- Turns a piston's stroke into the outward motion of three jaws at 0, 120 and 240°.
- Datum: the rod's lower end, on the central axis, piston down. It rises 11.6 to open.
- Piston: socket 10 across and 2.25 deep takes the rod's end; an M6 screw comes up the axis, 20 into the rod. Round the socket's mouth, a recess 12.6 across and 0.75 deep holds a 10 × 1 O-ring, on which the rod's shoulder presses.
- Bush: bore 13, heights 13.85 to 22.35, with an O-ring inside.
- Jaw chamber: floor at 22.35, lid at 49.35.
- Each jaw: a T-slot leaning 35° inward going up. Its floor is 26.56 from the axis at height 22.85; it is 10.1 wide and 3.6 deep, behind lips 3 thick and 5 apart that end at 40.35.
- Force: 1,900 N up, 1,800 N down. One jammed jaw may take it all: 2,740 N square to its lips when pulling.
- Greased; 300 a year.

Rod and hooks are one piece, so no joint sits between the bush and the jaws. It is turned and milled from 16MnCr5, case-hardened, then ground on hooks and rod, because both slide under load.

The hooks are 14 mm high. Raised, they end 0.9 mm under the lid, and 5.9 mm of height still stays behind the lips. That is 7.2 mm along the slope, so a jammed jaw pulls the 3.8 mm neck with 2,740 / (3.8 × 7.2) = 100 MPa.

Heads are 10 × 3.5 mm with chamfered edges that clear the slot's corners. A small lead-in at the foot of each shoulder helps the hook in behind the lips.

The rod is 12.94 mm across. Its 9.96 mm nose centres the piston, and a chamfer above it leads the rod through the bush's O-ring. The M6 thread starts 10 mm up, so the screw has a free length to stretch and keeps its preload.

The part in CadQuery (millimetres):

```python
"""Wedge hook. The origin lies in the rod's end."""

import math
import cadquery as cq

ARMS = (0, 120, 240)
EDGE = 0.3  # broken edges and lead-ins
PITCH = {3: 0.5, 4: 0.7, 5: 0.8, 6: 1.0, 8: 1.25}
CORE = {3: 2.5, 4: 3.3, 5: 4.2, 6: 5.0, 8: 6.8}
CLEAR = {3: 3.4, 4: 4.5, 6: 6.6, 8: 8.5}
DRILL_POINT = 0.3  # length of a 118 degree point over its diameter
BODY_Z = 5.5
MOUTH_Z = 6.7
PISTON_STROKE = 11.6
FLOOR_Z = 31
BUSH_L = 8.5
BUSH_Z = FLOOR_Z - BUSH_L
ROD_BORE_D = 13
PILOT_H = MOUTH_Z - BODY_Z
PISTON_Z = BODY_Z + PILOT_H
DISH_Z = BUSH_Z - PISTON_STROKE - PISTON_Z
NOSE_RING = (10, 1)
NOSE_SEAT_D, NOSE_L = NOSE_RING[0], 2.25
ROD_FREE = 10
ROD_THREAD = 22
MAIN_M = 6
WEDGE_ANGLE = 35
SLOPE = math.tan(math.radians(WEDGE_ANGLE))
ROD_D = ROD_BORE_D - 0.06  # the press fit closes the bush by half of this play
ROD_Z = PISTON_Z + DISH_Z - NOSE_L
ROD_LEAD = (0.3, 1.1)  # radial, axial
ROD_NOSE_D, ROD_ROOT_R = NOSE_SEAT_D - 0.04, 0.5  # the nose centres the piston and bears on it in line with the screw's head
HOOK_Z, HOOK_H = FLOOR_Z + 0.5, 14
HOOK_REACH = 26.5  # the foot of a hook's back, from the axis
HOOK_W, HOOK_T, HOOK_EDGE = 10, 3.5, 0.4
NECK_W, NECK_H, NECK_R = 3.8, 3.5, 0.5
HOOK_LAND, HOOK_LEAD = 0.4, 0.8  # blunt a hook's toe, and lead it between the walls of its slot
HEEL_LEAD = (0.6, 1.2)  # along the foot and up the shoulder: leads a hook behind the jaw's lips
HUB_R = 8.5


def turned(angle, x, y=0):
    """The point (x, y), turned about the origin by angle in degrees."""
    c, s = math.cos(math.radians(angle)), math.sin(math.radians(angle))
    return x * c - y * s, x * s + y * c


def from_axis(edge):
    return math.hypot(edge.Center().x, edge.Center().y)


def hook_plane(x, z):
    """Square to a hook, at the foot of its back: x across the hook, y out of its back, z up along it."""
    return cq.Plane(origin=(x, 0, z), xDir=(0, -1, 0), normal=(-SLOPE, 0, 1))


def drilled_depth(size, thread):
    """A blind hole's full diameter goes two pitches past its thread."""
    return thread + 2 * PITCH[size]


def hole(*stages):
    """A stepped hole up from the origin: (diameter, depth) for each stage, and the drill's point."""
    last, bottom = stages[-1]
    corners, top = [(0, 0)], 0
    for d, depth in stages:
        corners += [(d / 2, top), (d / 2, depth)]
        top = depth
    corners.append((0, bottom + DRILL_POINT * last))
    return cq.Workplane("XZ").polyline(corners).close().revolve(360, (0, 0, 0), (0, 1, 0))


def tapped(size, thread):
    """The stages of a blind tapped hole."""
    return (size, thread), (CORE[size], drilled_depth(size, thread))


def hook_arms():
    """The wedge's three arms, standing on z = 0."""
    reach = HOOK_REACH - HOOK_LAND
    arm = cq.Workplane("XY").box(reach, HOOK_W, HOOK_H, centered=(False, True, False))
    arms = arm
    for angle in ARMS[1:]:
        arms = arms.union(arm.rotate((0, 0, 0), (0, 0, 1), angle))
    arms = arms.edges("|Z").filter(lambda e: from_axis(e) < HOOK_W).fillet(HUB_R)
    return arms.edges("|Z").filter(lambda e: from_axis(e) > reach).chamfer(HOOK_LEAD)


def hook_head():
    """A hook's head along z, with its back on y = 0."""
    return (
        cq.Workplane("XY")
        .box(HOOK_W, HOOK_T, 2 * HOOK_REACH)
        .edges("|Z")
        .chamfer(HOOK_EDGE)
        .translate((0, -HOOK_T / 2, 0))
    )


rod, r, nose, (lead_r, lead_z) = HOOK_Z - ROD_Z, ROD_D / 2, ROD_NOSE_D / 2, ROD_LEAD
heel, (heel_x, heel_up) = HOOK_REACH - HOOK_T * math.hypot(1, SLOPE), HEEL_LEAD

# Back, neck and the chamfers that clear the slot's corners
necks = (
    cq.Workplane("XY")
    .pushPoints([(side * (NECK_W + HOOK_W) / 2, -HOOK_T - NECK_H / 2) for side in (-1, 1)])
    .box(HOOK_W, NECK_H, 2 * HOOK_REACH)
    .edges("|Z")
    .fillet(NECK_R)
)
clearance = (
    cq.Workplane("XY")
    .box(2 * HOOK_W, HOOK_H, 2 * HOOK_REACH)
    .translate((0, HOOK_H / 2 - HOOK_T, 0))
    .union(necks)
    .cut(hook_head())
)
clearance = cq.Workplane(obj=clearance.val().moved(hook_plane(HOOK_REACH, rod).location))

# Lead-in at the foot of each shoulder
lead_ins = [
    cq.Workplane("XZ", origin=(heel, 0, rod))
    .workplane(offset=side * NECK_W / 2)
    .polyline([(heel_x, 0), turned(WEDGE_ANGLE, 0, heel_up), (-heel_up, 0)])
    .close()
    .extrude(side * HOOK_W / 2)
    for side in (-1, 1)
]

wedge = hook_arms().translate((0, 0, rod))
for arm in ARMS:
    for tool in (clearance, *lead_ins):
        wedge = wedge.cut(tool.rotate((0, 0, 0), (0, 0, 1), arm))

shank = (
    cq.Workplane("XZ")
    .moveTo(0, 0)
    .lineTo(nose - EDGE, 0)
    .lineTo(nose, EDGE)
    .lineTo(nose, NOSE_L)
    .lineTo(r - lead_r, NOSE_L)
    .lineTo(r, NOSE_L + lead_z)
    .lineTo(r, rod - ROD_ROOT_R)
    .tangentArcPoint((ROD_ROOT_R, ROD_ROOT_R))
    .lineTo(0, rod)
    .close()
    .revolve(360, (0, 0, 0), (0, 1, 0))
)
wedge = wedge.union(shank).cut(hole((CLEAR[MAIN_M], ROD_FREE), *tapped(MAIN_M, ROD_THREAD)))

result = wedge
```
